Design the carrier for the electronics in an underwater vehicle's dry sphere. It stands upright across the sphere, in a ring with a bore of 612 mm.

Requirements:
- It fixes to four lugs with M8 threads, on the diagonals at 288 mm from the axis. At depth they move inward by 1 mm.
- Modules, each with two M4 threads in line along its first dimension: computer 120 × 90 (threads 100 apart), satellite modem 160 × 65 (140), battery 150 × 70 (130), compass 60 × 45 (40), leak probe 40 × 70 (20). Together they weigh 1.8 kg.
- Two circuit boards, 190 × 110 and 150 × 100, stand on M3 spacers set 5 mm in from their edges.
- The leak probe must sit lowest.
- Bundles of leads cross from one side to the other.
- Modules should come off without removing a board.
- Yearly need: two.

Under 2 kg of modules needs little strength, so a flat 4 mm disc of 5052 aluminium will do.  Laser cutting makes the outline and openings without a tool, and the disc weighs about 2.9 kg.

The diameter is 606 mm, 3 mm clear of the ring all round. Radial slots, 9 mm wide with 4 mm between end centres, let the lugs move inward.

Modules go on one face and boards on the other. The boards sit at 75 mm above and below the axis, which leaves a 45 mm strip between them. The computer's two screws come out in that strip, and the other modules' screws lie above or below the boards, so a key reaches all of them. The leak probe is centred 268 mm down, with its edge at the rim.

The M3 spacers screw into the sheet, which gives eight pitches of thread. Two 110 mm openings, 200 mm to either side, pass the leads. Each gets a rubber grommet ring for 4 mm sheet, as the cut edge would chafe them.

The part in CadQuery (millimetres):

```python
"""Chassis, drawn lying flat: z runs along the ring's axis and y is up in the sphere. Modules go on the face at z = 0, boards on the other."""

import cadquery as cq

CLEAR = {3: 3.4, 4: 4.5, 5: 5.5, 6: 6.6, 8: 9, 10: 11, 16: 17, 20: 21, 24: 25}
LUG_AT = 288
LUG_SLIDE = 2
RACK_R = 303
CHASSIS_T = 4
CHASSIS_WAYS = [(-200, 0), (200, 0)]
CHASSIS_WAY_D = 110
BOARD_EDGE = 5  # from a board's edge to its screws
POWER_BOARD, POWER_BOARD_AT = (190, 110), (0, -75)
CONTROL_BOARD, CONTROL_BOARD_AT = (150, 100), (0, 75)
MODULES = {"compass": ((60, 45, 25), (0, 220)), "modem": ((160, 65, 35), (0, 155)), "reserve": ((150, 70, 70), (0, -190)),
           "leak": ((40, 70, 12), (0, -268)), "computer": ((120, 90, 40), (0, 0))}  # size, place
MODULE_EDGE = 10
SIDES = (1, -1)  # starboard, port


def board_screws(size, centre=(0, 0)):
    return [(centre[0] + sx * (size[0] / 2 - BOARD_EDGE), centre[1] + sy * (size[1] / 2 - BOARD_EDGE)) for sx in SIDES for sy in SIDES]


def module_screws(size, centre=(0, 0)):
    return [(centre[0] + side * (size[0] / 2 - MODULE_EDGE), centre[1]) for side in SIDES]


def lug_slots(part, thickness):
    """At 6000 m the ring's lugs move in by 1 mm; what stands on them does not shrink."""
    return (
        part.polarArray(LUG_AT, 45, 360, 4)
        .slot2D(2 * LUG_SLIDE + CLEAR[8], CLEAR[8])
        .extrude(thickness, combine="cut")
    )


def make_chassis():
    part = cq.Workplane("XY").circle(RACK_R).extrude(CHASSIS_T)
    part = lug_slots(part, CHASSIS_T)
    part = part.pushPoints(CHASSIS_WAYS).circle(CHASSIS_WAY_D / 2).extrude(CHASSIS_T, combine="cut")
    for size, centre in MODULES.values():
        part = part.pushPoints(module_screws(size, centre)).circle(CLEAR[4] / 2).extrude(CHASSIS_T, combine="cut")
    for size, centre in ((POWER_BOARD, POWER_BOARD_AT), (CONTROL_BOARD, CONTROL_BOARD_AT)):
        part = part.pushPoints(board_screws(size, centre)).circle(3 / 2).extrude(CHASSIS_T, combine="cut")
    return part


result = make_chassis()
```
